On a shuttle's roof, a plastic pod carries a housing with four cameras and a lidar, about 1.5 kg together, whose aim must stay steady. This part lies directly under the pod's 4 mm ABS top and takes that load to four posts. From the pod's centre, the posts are 16 mm in diameter, stand at ±215 mm lengthwise and ±100 mm across, and have M6 threads in their ends for screws from above. The housing has four bosses for 4.8 mm tapping screws from below, at ±70 mm both ways. Cables rise through a 60 mm hole in the middle of the pod's top. Shocks reach 5 g; ten are needed a year.

The pod's top alone would be too soft for sensors that must keep their aim. A 3 mm aluminium sheet is about 13 times as stiff in bending as 4 mm of ABS, so the plate carries the housing, with the plastic clamped between them.

At 5 g the load is 74 N. Over the 430 mm between posts that makes 7.9 N m. The weakest section is across the cable hole, where 170 mm of width is left: 255 mm³, or 31 MPa. Standing still, the plate sags about 0.7 mm.

It is a flat laser blank of 5052-H32, 460 × 230 mm, with 15 mm corner radii. It reaches 15 mm past the post centres, so each 16 mm post is fully covered. The holes are 6.6 mm for the M6 screws, 5 mm for the tapping screws, and 60 mm in the middle, in line with the pod's own opening. With no folds, it lies flat against the pod's top.

CAD program (FreeCAD, mm):

```python
"""Pod plate. Lies on the posts, under the pod's top, and carries the camera housing with its lidar"""

import FreeCAD as App
import Part
from FreeCAD import Vector

ALU = 3
TURRET_SCREWS = 70
POD_POSTS = (215, 100)


def spread(middle, half):
    """The two or four places round a middle."""
    return sorted({(middle[0] + a * half[0], middle[1] + b * half[1]) for a in (1, -1) for b in (1, -1)})


POST_HOLES = spread((0, 0), POD_POSTS)
POD_HOLE = 60

length = 2 * POD_POSTS[0] + 30
width = 2 * POD_POSTS[1] + 30
plate = Part.makeBox(length, width, ALU, Vector(-length / 2, -width / 2, -ALU))
corners = [e for e in plate.Edges if abs(e.BoundBox.ZLength - ALU) < 0.01]
plate = plate.makeFillet(15, corners)

holes = [Part.makeCylinder(POD_HOLE / 2, ALU + 2, Vector(0, 0, -ALU - 1))]
for d, spots in ((6.6, POST_HOLES), (5, spread((0, 0), (TURRET_SCREWS, TURRET_SCREWS)))):
    for x, y in spots:
        holes.append(Part.makeCylinder(d / 2, ALU + 2, Vector(x, y, -ALU - 1)))
plate = plate.cut(holes)

result = plate
Part.show(result)
```
